A robot's bumper hoop is a stainless tube, 19.05 mm outside and 15.05 mm inside, whose two legs slide back 30 mm against springs in plastic channels 19.5 mm high; this part closes the end of each leg, 40 a year. It has to centre and carry a coil spring of 18 mm outside diameter and 1.6 mm wire that pushes with 30 to 65 N, and give thread to an M6 × 16 thumb screw that enters through a 6.6 mm cross hole 10 mm from the tube's end and serves as the hoop's stop. On its way back the leg's end crosses a groove in the channel and must not catch on the far edge when the hoop droops, with wet cement about.

The spring pushes the plug into the tube, so a flange can take that force and adhesive only has to keep the plug in place. I turn it from 19.05 mm bar of 6061-T6, the tube's own outside size.

The shank is 14.8 mm across and 20 mm long. In the 15.05 mm bore that leaves 0.125 mm all round for the adhesive. The M6 thread goes right across it, 10 mm from the flange, which gives the thumb screw nearly 14 mm of thread. The tube's wall alone would offer 2 mm.

The flange is 3 mm thick and flush with the tube. Its outer edge has a 0.8 mm chamfer, more than the 0.45 mm of play in the channel, so when the hoop droops in front and tips the leg's end up, the end is led down under the groove's far edge. A spigot 14 mm across and 6 mm long centres the spring, whose inside is 14.8 mm.

The part in CadQuery (millimetres):

```python
"""Tube plug. Bonded into the hoop's leg: the nut of the thumb screw, and the spring's seat"""

import cadquery as cq

BUMPER_D = 19.05
BUMPER_WALL = 2
BUMPER_END = 669
BUMPER_STOP_Y = BUMPER_END + 10
PLUG_FLANGE = 3
PLUG_DEPTH = 20
PLUG_LEAD = 0.8  # leads the leg past the stop groove's edge when the hoop droops in its play
BUMPER_WIRE = 1.6
BUMPER_SPRING_D = 18

shank, spigot = BUMPER_D - 2 * BUMPER_WALL - 0.25, BUMPER_SPRING_D - 2 * BUMPER_WIRE - 0.8
plug = (
    cq.Workplane("XY")
    .circle(BUMPER_D / 2)
    .extrude(PLUG_FLANGE)
    .faces(">Z")
    .edges()
    .chamfer(PLUG_LEAD)
    .faces(">Z")
    .workplane()
    .circle(spigot / 2)
    .extrude(6)
    .faces(">Z")
    .edges()
    .chamfer(1)
    .faces("<Z")
    .workplane()
    .circle(shank / 2)
    .extrude(PLUG_DEPTH)
    .faces("<Z")
    .edges()
    .chamfer(1)
)
screw_hole = (
    cq.Workplane("YZ", origin=(0, 0, BUMPER_END - BUMPER_STOP_Y))
    .circle(6 / 2)
    .extrude(BUMPER_D / 2, both=True)
)

result = plug.cut(screw_hole)
```
